Job: a knee pad and outer side cover for the right thigh of a walking robot that falls on its knees daily. 10,000 a year.

Datum: the hip axis, x down the thigh, y forward, z outward.

The thigh's metal link has flat cheeks with outer faces at z = ±23.5 and a rear edge at y = -11. Its front face slopes from (17, 13.4) to (39, 20.5). The outer cheek has M2 threads at (36, -5) and (36, 8), for countersunk screws 10 mm long.

The knee axis is at x = 55. On the outside its bearing screw stands up to z = 27.6. On the inside the cheek's round end and its screw heads reach z = -25.6 and must stay free.

Above, the hip's yoke turns on the datum axis as the leg swings 90° forward and 50° back. Its sides run up to its web, and down the thigh they reach x = 13.1 at any angle of the leg. With the leg fully forward its web lies across the front, between y = 13.5 and 18.5, and comes down to x = 14.

The shin folds up behind the thigh to 120°, so nothing may stand behind the link's rear edge. The other leg is close: keep inside z = -27. Outward, 35 mm is free.

A lens, 3.6 mm high and 26 mm long at its longer edge, is bonded on the front, at about x = 49.

The cover wraps the front and the outside, where it is seen and where it lands. I mould it in PC-ABS with 2 mm walls.

The outer wall stands at about z = 30.4. Its inside, at 28.4, clears the bearing screw by 0.8 mm. It ends flush with the link's rear edge at y = -11, out of the shin's way. The inner side has only a short wall ahead of the link, and its lower corner is cut away round the knee's cheek.

In front the pad rises to a ridge near x = 40, with a rib across it inside, since that is where the robot lands. Whether it lasts needs a drop test. The top edge has an open notch, and the face below the ridge a lens seat 0.3 mm deep.

The side wall stands nearly 5 mm off the cheek, and two screws would pull it in. Ribs on both sides of them bear on the metal. The mould opens forward, so the countersunk holes in the side need a slide. The lens seat needs none, though its face slopes 26.6°. Cut square to that face, its upper edge would overhang by 0.13 mm and not draw. So the seat's edges lean outward by 28° all round, which leaves the upper one 1.4° of draft and opens the mouth by 0.16 mm on each side. The floor keeps the lens's outline with 0.1 mm of play, and still locates it.

The model, in CadQuery:

```python
"""Right thigh cover."""

import math
import cadquery as cq

THIGH = 55
SPAN = 44  # between the insides of the link's cheeks
SHEET = 1.5
FACE = SPAN / 2 + SHEET  # outside of a cheek
EYE = 11  # radius of a cheek round its axis
M2_FREE = 2.2
WALL = 2
DRAFT = 0.7
SLOPE = math.tan(math.radians(DRAFT))
SHUT_OFF = 3  # the lean of an edge along which cavity and core shut on each other
SHUT_SLOPE = math.tan(math.radians(SHUT_OFF))
COVER_HEIGHT = 6.5  # the side wall's outside stands 0.4 more than this over the cheek
LENS_LONG = 24
LENS_WIDTH = 3.6
LENS_SEAT = 0.3


def oblong(x, y, width, height, radius):
    return [(x + a * width / 2, y + b * height / 2, radius) for a, b in ((-1, -1), (1, -1), (1, 1), (-1, 1))]


def round_trip(half):
    """A whole outline from its half at positive x."""
    return [*half, *((-x, *rest) for x, *rest in reversed(half))]


THIGH_SCREWS = [(36, -5), (36, 8)]  # hold the thigh cover
THIGH_COVER_ROWS = [(15.5, 18.5, 15.5, 9, -17, 22, 0), (40, 30, 23.5, 13, -14, 20.5, 5),
                    (68, 16, 13, 4, -18, 24, 0)]  # x, front, inner and outer shoulder, front from z to z, blend
THIGH_INNER_RIM = [(10, 12), (39.3, 21.3, 3), (62, 10.5, 10), (76, 9)]
THIGH_OUTER_RIM = [(10, -5), (19, -EYE, 5), (THIGH + 12.5, -EYE, 12), (THIGH + 14, 3), (76, 4)]
THIGH_NOTCH = [(10, -15), (35.5, -13, 7), (35.5, 18, 7), (10, 20)]
THIGH_CORNER = [(51, -30), (52, -21.3, 0.5), (70, -17.3), (70, -30)]


def outline(points):
    """A polygon whose corners (x, y, r) are rounded."""
    face = cq.Face.makeFromWires(cq.Wire.makePolygon([cq.Vector(p[0], p[1], 0) for p in points], close=True))
    for x, y, radius in (p for p in points if len(p) > 2):
        corner = min(face.Vertices(), key=lambda v: (v.Center() - cq.Vector(x, y, 0)).Length)
        face = face.fillet2D(radius, [corner])
    return face.outerWire()


def prism(plane, points, start, end, draft=0.0):
    """The outline on plane, from start to end along its normal, widening by draft."""
    wire = outline(points)
    base = wire.moved(plane.location * cq.Location(cq.Vector(0, 0, start)))
    if not draft:
        return cq.Workplane(obj=cq.Solid.extrudeLinear(base, [], plane.zDir * (end - start)))
    grown = wire.offset2D(abs(end - start) * math.tan(math.radians(draft)), "arc")[0]
    top = grown.moved(plane.location * cq.Location(cq.Vector(0, 0, end)))
    return cq.Workplane(obj=cq.Solid.makeLoft([base, top], True))


def countersunk(x, y, top, depth):
    """A hole for an ISO 10642 M2 screw whose head lies at top and looks along z."""
    return (
        cq.Workplane("XZ", origin=(x, y, top))
        .polyline([(0, -depth), (M2_FREE / 2, -depth), (M2_FREE / 2, -1.15), (2.25, 0), (2.25, 1), (0, 1)])
        .close()
        .revolve(360, (0, 0, 0), (0, 1, 0))
    )


def under(rim, z0=-90, z1=90):
    """All that lies at lower y than the line rim, between two heights."""
    return prism(cq.Plane.named("XY"), [(-40, rim[0][1]), *rim, (160, rim[-1][1]), (160, -90), (-40, -90)], z0, z1)


def eased(points, blends, closed):
    """Control points of a polyline whose corners start to round so far before each point."""
    out = []
    for i, (p, blend) in enumerate(zip(points, blends)):
        if not closed and i in (0, len(points) - 1):
            out.append(p)
            continue
        before, after = (p + (points[k] - p) * (blend / max((points[k] - p).Length, (blend + blends[k]) / 0.98))
                         for k in (i - 1, (i + 1) % len(points)))
        out += [before, p, after]
    return out


def moved_in(net, wall):
    """The control net of the face that lies wall inside the given one."""
    count = len(net[0])
    normals = [[(b[(j + 1) % count] - a[j]).cross(b[j] - a[(j + 1) % count]).normalized() for j in range(count)]
               for a, b in zip(net, net[1:])]
    middle = sum((p for ring in net for p in ring), cq.Vector()) * (1 / (count * len(net)))
    inward = math.copysign(wall, sum(n.dot(middle - p) for ring, row in zip(net, normals) for p, n in zip(ring, row)))

    def shift(i, j):
        near = [row[k] for row in normals[max(i - 1, 0):i + 1] for k in (j - 1, j)]
        mean = sum(near, cq.Vector()) * (1 / len(near))
        return mean * (inward / mean.dot(mean))
    return [[p + shift(i, j) for j, p in enumerate(ring)] for i, ring in enumerate(net)]


def parabola(a, b, c, t):
    return a * (1 - t) ** 2 + b * (2 * t * (1 - t)) + c * t ** 2


def patch(net):
    """The face over two or three rows of two or three Bezier control points."""
    if len(net) == 2:
        return cq.Face.makeRuledSurface(cq.Edge.makeBezier(net[0]), cq.Edge.makeBezier(net[1]))
    if len(net[0]) == 2:
        return patch([list(column) for column in zip(*net)])
    first, last = [row[0] for row in net], [row[-1] for row in net]
    border = cq.Wire.assembleEdges([cq.Edge.makeBezier(side) for side in (net[0], last, net[-1][::-1], first[::-1])])
    steps = [k / 6 for k in range(1, 6)]
    inside = [parabola(*(parabola(*row, t) for row in net), s) for s in steps for t in steps]
    return cq.Face.makeNSidedSurface(border.Edges(), inside)


def skin(rows, wall=0.0):
    """A loft through rows (blend, corners (x, y, z, blend)) with all creases blended.
    With wall: the room inside, which runs 1 mm past an open end."""
    rings = [eased([cq.Vector(*c[:3]) for c in corners], [c[3] for c in corners], True) for _, corners in rows]
    blends = [row[0] for row in rows]
    net = [list(ring) for ring in zip(*(eased(column, blends, False) for column in zip(*rings)))]
    if wall:
        outer, net = net, moved_in(net, wall)
        for end, next_in in ((0, 1), (-1, -2)):
            a, b, c = (outer[end][k * len(outer[end]) // 3] for k in range(3))
            normal = (b - a).cross(c - a).normalized()
            normal = normal * math.copysign(1, normal.dot(a - outer[next_in][0]))
            ways = [p - q for p, q in zip(outer[end], outer[next_in])]
            net[end] = [p + way * ((1 + normal.dot(a - p)) / normal.dot(way)) for p, way in zip(net[end], ways)]
    count = len(net[0])
    around = [span for j in range(0, count, 3) for span in ((j, j + 1, j + 2), (j + 2, (j + 3) % count))]
    along = [span for i in range(0, len(net) - 1, 3) for span in ((i, i + 1), (i + 1, i + 2, i + 3)) if span[-1] < len(net)]
    faces = [patch([[net[i][j] for j in js] for i in span]) for span in along for js in around]
    faces += [cq.Face.makeFromWires(cq.Wire.assembleEdges([cq.Edge.makeBezier([ring[j] for j in js]) for js in around]))
              for ring in (net[0], net[-1])]
    return cq.Workplane(obj=cq.Solid.makeSolid(cq.Shell.makeShell(faces)))


def facet(a, b, share, z=0.0):
    """The plane of a limb cover's face between two rows, so far along it."""
    run = cq.Vector(b[0] - a[0], b[1] - a[1], 0)
    return cq.Plane(cq.Vector(a[0], a[1], z) + run * share, xDir=(0, 0, 1), normal=(-run.y, run.x, 0))


def lens_outline(length, play=0.0):
    return round_trip([(length / 2 + 1 + play, LENS_WIDTH / 2 + play, 1), (length / 2 - 1.5 + play, -LENS_WIDTH / 2 - play, 2)])


FRONT = cq.Plane.named("XZ")  # (x, z), its normal looks backward: a height h on it is y = -h


def thigh_side(y):
    """The outer wall of the thigh cover."""
    return FACE + COVER_HEIGHT + 0.4 - y * SLOPE


def thigh_ring(x, front, inner, outer, z0, z1, lean):
    """A section across the thigh; the two open ends lean, for the mould shuts on them."""
    corners = [(-25, -24.8, 3), (inner, -24, 3), (front, z0, 3.5), (front, z1, 3.5), (outer, thigh_side(outer), 4), (-25, thigh_side(-25), 3)]
    return [(x + lean * SHUT_SLOPE * (y - front), y, z, blend) for y, z, blend in corners]


THIGH_COVER = [(blend, thigh_ring(*row, lean)) for (*row, blend), lean in zip(THIGH_COVER_ROWS, (1, 0, -1))]
THIGH_LENS = facet(*THIGH_COVER_ROWS[1:], 0.33, 1)


def thigh_rim():
    return under(THIGH_INNER_RIM, z1=0).union(under(THIGH_OUTER_RIM, z0=0))


def thigh_notches():
    """Room for the hip above, and for the knee's cheek and its screw heads on the inside below."""
    return [prism(FRONT, cut, -5, -40, 1) for cut in (THIGH_NOTCH, THIGH_CORNER)]


def thigh_screw_holes():
    return [countersunk(x, y, thigh_side(y) - 0.05, 2.5) for x, y in THIGH_SCREWS]


def make_right_thigh_cover():
    """The knee pad, with a wall down the outside of the thigh."""
    room = skin(THIGH_COVER, WALL)
    for x in (THIGH_SCREWS[0][0] - 2.1, THIGH_SCREWS[0][0] + 2.1):  # ribs under the screws' heads bear on the link
        room = room.cut(
            cq.Workplane("XZ", origin=(x, -20, FACE + 10))
            .rect(0.8, 20)
            .workplane(offset=-50)
            .rect(1.8, 20)
            .loft(ruled=True)
        )
    room = room.cut(prism(FRONT, oblong(41.8, 0, 1, 80, 0.2), -21.5, -32, DRAFT))  # a rib across the ridge

    cover = skin(THIGH_COVER).cut(room).cut(thigh_rim())
    for notch in thigh_notches():
        cover = cover.cut(notch)
    cover = cover.cut(prism(THIGH_LENS, lens_outline(LENS_LONG, 0.1), -LENS_SEAT, 1, 28))  # leans more than the face slopes, so that it draws forward
    for hole in thigh_screw_holes():
        cover = cover.cut(hole)
    return cover


result = make_right_thigh_cover()
```
